- Joins the top of a rover's sensor mast to the round head that carries lidar and cameras.
- Datum: the face on which the head sits. Below it, the mast is a tube of 28 mm outside and 24 mm inside diameter, which ends 12 mm under the datum.
- The head is held by four M3 screws on a 34 mm circle, which reach 5 mm in. A 3 mm pin on the same circle, midway between two screws, fixes its heading; half of its 6 mm length stands in the head.
- A second 3 mm pin crosses the tube's wall 24 mm below the datum, on the side opposite the first.
- Three 3 mm leads run down the middle, with plugs up to 14 mm wide.
- Shocks: 100 N sideways, 100 mm above the datum.
- Two a year, for use in rain.

The tube needs a socket long enough to resist tilting. At 25 mm deep, the shock's 12 N m or so becomes a pair of forces below 1 kN, spread over a 28 mm bore. The bore is 28.1 mm, which leaves a thin gap for adhesive.

Everything but the pin and screw holes is round, so I turn the collar from 6061-T6 bar. Above the tube the bore narrows to 20 mm. That makes a stop for the tube's end and still passes a 14 mm plug.

The top is 44 mm across, which leaves 3.5 mm of metal outside the M3 threads. These are 6 mm deep, and their drilled holes end 4.5 mm above the socket. From there the outside tapers to 33 mm and then to 31 at the lower edge, where the wall is about 1.5 mm.

Adhesive carries the load. The pins keep the sensors' heading.

The part in CadQuery (millimetres):

```python
"""Mast collar. Z is the height above the ground; the datum, on which the head sits, is at Z = 820."""

import cadquery as cq

MAST_D = 28
MAST_LOW = 430
MAST_HIGH = 808
FOOT_D = 34
HEAD_Z = 820
COLLAR_PCD = 34
MAST_PIN = (3, 6)
MAST_PIN_Z = (MAST_LOW + 10, MAST_HIGH - 12)
PITCH = {3: 0.5, 4: 0.7, 5: 0.8, 6: 1, 8: 1.25, 10: 1.5, 12: 1.5}

PIN_HOLE = MAST_PIN[0] + 0.05
EDGE = 0.5
LOW = MAST_HIGH - 25
BORE_R = (MAST_D + 0.1) / 2

# The corners of a turned piece, with its square edges broken
half_section = [
    (15.5 - EDGE, LOW),
    (15.5294, LOW + 0.4991),
    (33 / 2, MAST_HIGH - 8),
    (44 / 2, MAST_HIGH + 2),
    (44 / 2, HEAD_Z - EDGE),
    (44 / 2 - EDGE, HEAD_Z),
    (20 / 2 + EDGE, HEAD_Z),
    (20 / 2, HEAD_Z - EDGE),
    (20 / 2, MAST_HIGH + EDGE),
    (20 / 2 + EDGE, MAST_HIGH),
    (BORE_R, MAST_HIGH),
    (BORE_R, LOW + EDGE),
    (BORE_R + EDGE, LOW),
]

collar = cq.Workplane("XZ").polyline(half_section).close().revolve(360, (0, 0), (0, 1))

# A blind thread is drilled three pitches deeper
collar = (
    collar.copyWorkplane(cq.Workplane("XY", origin=(0, 0, HEAD_Z)))
    .polarArray(COLLAR_PCD / 2, 45, 360, 4)
    .hole(3 - PITCH[3], 6 + 3 * PITCH[3])
    .polarArray(COLLAR_PCD / 2, 45, 360, 4)
    .hole(3, 6)
    .pushPoints([(COLLAR_PCD / 2, 0)])
    .hole(PIN_HOLE, MAST_PIN[1] / 2 + 0.5)
)

# The mast pin goes through one wall
collar = collar.cut(
    cq.Workplane("YZ", origin=(-FOOT_D / 2, 0, MAST_PIN_Z[1])).circle(PIN_HOLE / 2).extrude(3.2)
)

result = collar
```
